Inside an air chuck, this part turns 8 bar into 18.6 kN of pull on a wedge rod and 19.2 kN of push the other way, over an 11 mm stroke and at least a million times. Taking the cylinder roof as datum, the bore is 175 mm, a flange spigot forms the lower stop 28 mm down, and inside the spigot a 134 mm well goes 12 mm deeper; closing air enters through the top 7.5 mm of the cylinder wall. At the top of the stroke the 31.95 mm rod ends 8 mm below the roof, with three M8 threads at 8 mm radius, 13 mm deep, and since the rod is guided in the roof the part needs no guiding of its own; we make 1,200 a year and want the chuck light.

Roof to stop is 28 mm, and the stroke takes 11, so 17 mm is left for disc and hub. Aluminium 7075-T6 keeps it light. Rim, seal groove and rod socket are turned in one chucking, so they run true to each other.

The rod guides the piston, so its rim is 174.6 mm and stays 0.2 mm off the bore all round. A 5.3 mm O-ring sits in a groove 165.8 mm across, which leaves it 4.6 mm of radial room.

A 60 mm hub, 1 mm high, meets the roof first. With the rim stepped down 4 mm, air can enter and spread over the top at once.

The rod seats in an 8 mm deep socket with its own O-ring. Three M8 screws pull it against a 9 mm floor and carry 6.2 kN each. Their heads hide in a 9 mm recess in the boss below, which drops into the well.

The part in FreeCAD (millimetres):

```python
"""Piston; z runs up from the underside of its disc, and the cylinder roof is at z = 17 at the top of the stroke."""

from math import cos, radians, sin
import FreeCAD as App
import Part
from FreeCAD import Vector

LEAD = 0.5                   # lead-in and edge chamfers
M8_CLEAR = 9
JAW_ANGLES = (330, 210, 90)
BORE_D = 175
ROD_D = 32
PISTON_PLAY, PISTON_T = 0.4, 16              # the rod guides it; its rim never meets the bore
HUB_D, HUB_H = 60, 1
BOSS_D, BOSS_H = 130, 9
STEP_D, STEP_Z = 165, 12
PISTON_GROOVE_D = 165.8
PISTON_GROOVE_W = 6.4
PISTON_GROOVE_Z = 2.8
SOCKET_H, HEAD_ROOM_D, HEAD_ROOM_H = 8, 34, 9
HUB_GROOVE_D = 35.1
HUB_GROOVE_W = 2.7
HUB_GROOVE_DOWN = 2.3
ROD_SCREW_R = 8
HUB_TOP = PISTON_T + HUB_H
HUB_GROOVE_Z = HUB_TOP - HUB_GROOVE_DOWN - HUB_GROOVE_W
BETWEEN_JAWS = [(a + 60) % 360 for a in JAW_ANGLES]


def polar(r, angle):
    return r * cos(radians(angle)), r * sin(radians(angle))


r, socket, heads = (BORE_D - PISTON_PLAY) / 2, ROD_D / 2, HEAD_ROOM_D / 2
profile = [
    (0, HEAD_ROOM_H - BOSS_H), (heads, HEAD_ROOM_H - BOSS_H), (heads, LEAD - BOSS_H), (heads + LEAD, -BOSS_H),
    (BOSS_D / 2 - LEAD, -BOSS_H), (BOSS_D / 2, LEAD - BOSS_H), (BOSS_D / 2, 0), (r - LEAD, 0), (r, LEAD),
    (r, PISTON_GROOVE_Z), (PISTON_GROOVE_D / 2, PISTON_GROOVE_Z),
    (PISTON_GROOVE_D / 2, PISTON_GROOVE_Z + PISTON_GROOVE_W), (r, PISTON_GROOVE_Z + PISTON_GROOVE_W),
    (r, STEP_Z - LEAD), (r - LEAD, STEP_Z), (STEP_D / 2, STEP_Z), (STEP_D / 2, PISTON_T - LEAD), (STEP_D / 2 - LEAD, PISTON_T),
    (HUB_D / 2 + HUB_H, PISTON_T), (HUB_D / 2, HUB_TOP), (socket + LEAD, HUB_TOP), (socket, HUB_TOP - LEAD),
    (socket, HUB_GROOVE_Z + HUB_GROOVE_W), (HUB_GROOVE_D / 2, HUB_GROOVE_Z + HUB_GROOVE_W),
    (HUB_GROOVE_D / 2, HUB_GROOVE_Z), (socket, HUB_GROOVE_Z),
    (socket, HUB_TOP - SOCKET_H), (0, HUB_TOP - SOCKET_H),
]
points = [Vector(x, 0, z) for x, z in profile]
face = Part.Face(Part.makePolygon(points + points[:1]))
piston = face.revolve(Vector(0, 0, 0), Vector(0, 0, 1), 360)

for a in BETWEEN_JAWS:
    x, y = polar(ROD_SCREW_R, a)
    piston = piston.cut(Part.makeCylinder(M8_CLEAR / 2, BOSS_H + HUB_TOP, Vector(x, y, -BOSS_H)))

result = piston
Part.show(result)
```
